The moving end of a cable chain has to be carried by a robot head that runs sideways at up to 600 mm/s. The head's back is a flat plate. Take the left of its two M4 threads as datum: x right, y backwards from the plate, z up.

- Threads: x 0 and 22, z 0.
- Chain end plate: x −3 to 13, y 48 to 88, 2 mm thick, underside at z 26.5. Two M3 clearance holes at x 4, y 60 and 76. The chain leaves towards +x.
- The chain's lower run passes below z −31.

Allow 20 N downwards at the chain's middle, y 68. The chain is screwed on from above after the head is mounted, when nobody can hold a nut underneath. Dry, with some flux fume. Make 300 a year.

The chain end sits 68 mm behind the head, so this is a shelf on a short upright: one 90° fold in 2 mm DC01, laser-cut and powder coated. Milling it from a block would turn most of the metal into chips.

The shelf is 38 mm wide and 88 mm deep. It supports the whole end plate and the first part of the chain. The upright is 34.5 mm high, its foot well above the lower run, and has two 4.5 mm holes for the M4 screws.

The weakest section is the upright at those holes, 29 mm net: 20 N × 67 mm on 29 × 2² / 6 mm³ is about 70 MPa, half the yield of this steel. Shelf and upright together let the chain's end drop about 0.8 mm, which a chain doesn't notice.

Nobody can reach under the shelf, so its two 4.2 mm holes take M3 clinch nuts, pressed in before the bracket goes on the head.

CAD program (CadQuery, mm):

```python
"""Chain bracket. The brief's datum, the left M4 thread, is at x 20, y -6, z 703 here; the axes point the same way."""

import cadquery as cq

SIDES = (-1, 1)
COLUMN_D = 105
RISER_Y = 62
BEAM_Z = 607
BEAM_HALF = 42
RUNNER_H = 4.5
RIB_TOP = 111
X_NOW = -71
BACK_Y = (-16, COLUMN_D - RIB_TOP)
CHAIN_W = 40
CHAIN_R = 38
CHAIN_X = (-214, 121, X_NOW + 33)  # fixed end, middle of the bend, moving end; 22 of the upper run are left at the right end of X
CHAIN_LOW = BEAM_Z + BEAM_HALF + RUNNER_H
CHAIN_HIGH = CHAIN_LOW + 2 * CHAIN_R
CLEAR = {2: 2.4, 3: 3.4, 4: 4.5, 5: 5.5, 6: 6.6}
CLINCH = {3: (4.2, 6.3, 1.5), 4: (5.4, 7.9, 2)}  # shank, body, height

t, width = 2, 38
y, z = BACK_Y[1], CHAIN_HIGH
end = RISER_Y + CHAIN_W / 2
middle = 12 + width / 2

# Sheet of thickness t, bent at an inside radius of t
bracket = (
    cq.Workplane("YZ", origin=(12, 0, 0))
    .polyline([(y, 695), (y + t, 695), (y + t, z - t), (end, z - t), (end, z), (y, z)])
    .close()
    .extrude(width)
    .edges(cq.selectors.NearestToPointSelector((middle, y + t, z - t)))
    .fillet(t)
    .edges(cq.selectors.NearestToPointSelector((middle, y, z)))
    .fillet(2 * t)
)

# Clearance holes for the M4x10 button screws
bracket_screws = (
    cq.Workplane("XZ", origin=(0, y + t, 0))
    .pushPoints([(x, 703) for x in (20, 42)])
    .circle(CLEAR[4] / 2)
    .extrude(10)
)

# Clinch holes for the M3x6 button screws
clinches = (
    cq.Workplane("XY", origin=(0, 0, CHAIN_HIGH + 2))
    .pushPoints([(CHAIN_X[2] - 9 - X_NOW, RISER_Y + s * 8) for s in SIDES])
    .circle(CLINCH[3][0] / 2)
    .extrude(-6)
)

result = bracket.cut(bracket_screws).cut(clinches)
```
